- Carries the 2 kg head of a serving robot, which staff turn by hand 20° each way and then lock.
- Datum: top of the steel neck plate, 4.76 mm thick, on which the post stands. The plate has a 19 mm hole on the axis for the head's cable.
- The head's collar has a bore of 25.9 mm. It must come to rest 108.5 mm above the datum. A steel ring bonded into its foot, threaded for the locking screw, has a bore of 25.7 mm.
- The collar's locking screw comes in from the side at 62.5 mm. Its tip is under 4 mm across. Even when slackened for turning, it must keep the head from being lifted off.
- A steel disc 4.76 mm thick, which holds the shoulder cover, must be carried with its top at 51.5 mm.
- Load: a 60 N sideways push at the head's centre, 220 mm above the datum.
- Dry interior; 60 a year.

The cable has to pass up the middle, so this is a tube: mild steel, 25.4 mm outside with a 3 mm wall. The collar's steel ring, with its 25.7 mm bore, turns freely on it, and its own 19.4 mm bore does not narrow the plate's hole.

It is sawn and its top faced, because the collar rests on that end. Plate and disc are welded on, which mild steel makes simple, and the whole is zinc plated afterwards.

At 62.5 mm I turn a groove 5.5 mm wide and 1 mm deep. The screw's tip runs in it while the head turns. Slackened a little, it still sits below the post's surface and keeps the head on.

The push gives 13 N m at the plate, or 12 MPa. At the groove the wall is down to 2 mm, but the lever is shorter, and the stress is 14 MPa.

The model, in CadQuery:

```python
"""Neck post."""

import cadquery as cq

THICK_T = 4.76  # neck plate
POST_TOP = 997
LOCK_Z = 951
SHOULDER_Z = 866
PIN_LAND = 12
COLUMN = 38.1
BEAM_WALL = 3
BEAM_Z = SHOULDER_Z + PIN_LAND + BEAM_WALL - COLUMN  # underside of the beam that carries the neck plate, above the floor
POST_D = 25.4
POST_WALL = 3
POST_GROOVE = (23.4, 5.5)
SHIM_T, SHIMS = 0.91, 3  # none to six go under the neck plate, to bring the shoulder deck down onto the torso's rim
POST_Z = BEAM_Z + COLUMN + SHIMS * SHIM_T + THICK_T

post = (
    cq.Workplane("XY")
    .circle(POST_D / 2)
    .circle(POST_D / 2 - POST_WALL)
    .extrude(POST_TOP - POST_Z)
    .faces(">Z")
    .edges()
    .chamfer(0.5)
)
groove = (  # the set screw's tip runs here and keeps the head on
    cq.Workplane("XY")
    .workplane(offset=LOCK_Z - POST_Z)
    .circle(POST_D / 2)
    .circle(POST_GROOVE[0] / 2)
    .extrude(POST_GROOVE[1] / 2, both=True)
)

result = post.cut(groove)
```
